At the foot of a soil probe, a sliding cone needs a guide. The datum is the lower end face of the probe's Ø12.7 tube, which has a reamed Ø9.8 socket, 6 mm deep, with a 0.5 mm x 45° countersink at its mouth, and 3/8-16 UNC thread to 21 mm. The cone is hollow, with a Ø9.5 bore; at rest its rim lies 18 mm and its floor 33 mm below the datum. It must be free to rise 5 mm and drop 1 mm, and then stop. A Ø4.8 stem from the cone passes up the middle to a hexagon head whose underside is 18 mm above the datum at rest. A 7.5 x 1 O-ring keeps silt out of the cone. Allow 700 N sideways, 43 mm below the datum. A 7/16 in wrench must fit; 500 a year.

The guide has to be slim enough to enter the cone yet stand a stone's side load, so I turn it from 420 stainless, tempered as sold and passivated.

The nose is Ø9.44, 0.06 mm under the cone's bore, and 16 mm long. Its tip lies 28 mm below the tube, so the cone's floor meets it after 5 mm. The rim still stays on the parallel part. At the nose's root the side load gives 700 x 31 / 75.5 = 287 MPa.

The wiper's groove is Ø7.8, 5.5 mm from the tip, where the cone always covers it; the ring is squeezed 15%.

The stud on top ends 17 mm up, 1 mm under the stem's head, and that sets the drop. A Ø9.75 pilot fits the tube's socket and shields the thread from bending; without help from the shoulder it would see 700 x 43 / 84 = 358 MPa. A Ø5.1 hole clears the stem, and flats 11 mm apart take the wrench.

The model, in FreeCAD:

```python
"""Cone holder. Its nose guides the cone's mantle and carries the wiper; the nose's tip lies on z = 0."""

import math

import FreeCAD as App
import Part
from FreeCAD import Vector

ROD_THREAD = 9.525
WIPER_GROOVE, WIPER_GROOVE_D, WIPER_GROOVE_W = 5.5, 7.8, 1.4  # from the holder's tip; squeezed 15%
EDGE = 0.5  # usual chamfer
ROD_D = 12.7
SOCKET_D = 9.8
ROD_PILOT_D, ROD_PILOT_L = SOCKET_D - 0.05, 3.5  # a plain pilot in that socket keeps bending out of the thread
ROD_STUD_L = 17
ROD_ROOT = 0.5
WRENCH = 11  # takes a 7/16 in wrench
MANTLE_BORE = 9.5
NOSE_D, NOSE_L, NOSE_TAPER_L = MANTLE_BORE - 0.06, 16, 4
HOLDER_L, HOLDER_BORE = 28, 5.1  # up to its shoulder


def ring_groove(outer, inner, z, width):
    base = Vector(0, 0, z - width / 2)
    return Part.makeCylinder(outer / 2, width, base).cut(Part.makeCylinder(inner / 2, width, base))


def rod_stud():
    """A 3/8-16 UNC stud with a plain pilot, standing on its shoulder at z = 0."""
    pilot_r = ROD_PILOT_D / 2
    root_mid = ROD_ROOT * (1 - math.sqrt(0.5))
    root = Part.Arc(
        Vector(pilot_r + ROD_ROOT, 0, 0),
        Vector(pilot_r + root_mid, 0, root_mid),
        Vector(pilot_r, 0, ROD_ROOT),
    ).toShape()
    outline = Part.makePolygon([
        Vector(pilot_r, 0, ROD_ROOT),
        Vector(pilot_r, 0, ROD_PILOT_L),
        Vector(ROD_THREAD / 2, 0, ROD_PILOT_L + EDGE),
        Vector(ROD_THREAD / 2, 0, ROD_STUD_L - 2 * EDGE),
        Vector(ROD_THREAD / 2 - 2 * EDGE, 0, ROD_STUD_L),
        Vector(0, 0, ROD_STUD_L),
        Vector(0, 0, 0),
        Vector(pilot_r + ROD_ROOT, 0, 0),
    ])
    profile = Part.Face(Part.Wire([root] + outline.Edges))
    return profile.revolve(Vector(0, 0, 0), Vector(0, 0, 1), 360)


def wrench_flats(across, z, length):
    """Cuts two flats, from z upward."""
    return Part.makeCompound([
        Part.makeBox(across, across, length, Vector(x, -across / 2, z))
        for x in (-1.5 * across, across / 2)
    ])


profile = Part.Face(Part.makePolygon([
    Vector(0, 0, 0),
    Vector(NOSE_D / 2 - EDGE, 0, 0),
    Vector(NOSE_D / 2, 0, EDGE),
    Vector(NOSE_D / 2, 0, NOSE_L),
    Vector(ROD_D / 2, 0, NOSE_L + NOSE_TAPER_L),
    Vector(ROD_D / 2, 0, HOLDER_L),
    Vector(0, 0, HOLDER_L),
    Vector(0, 0, 0),
]))
holder = profile.revolve(Vector(0, 0, 0), Vector(0, 0, 1), 360)
holder = holder.cut(ring_groove(NOSE_D, WIPER_GROOVE_D, WIPER_GROOVE, WIPER_GROOVE_W))
holder = holder.fuse(rod_stud().translated(Vector(0, 0, HOLDER_L)))
holder = holder.cut(wrench_flats(WRENCH, 0, HOLDER_L))
holder = holder.cut(Part.makeCylinder(HOLDER_BORE / 2, HOLDER_L + ROD_STUD_L))

result = holder.removeSplitter()
Part.show(result)
```
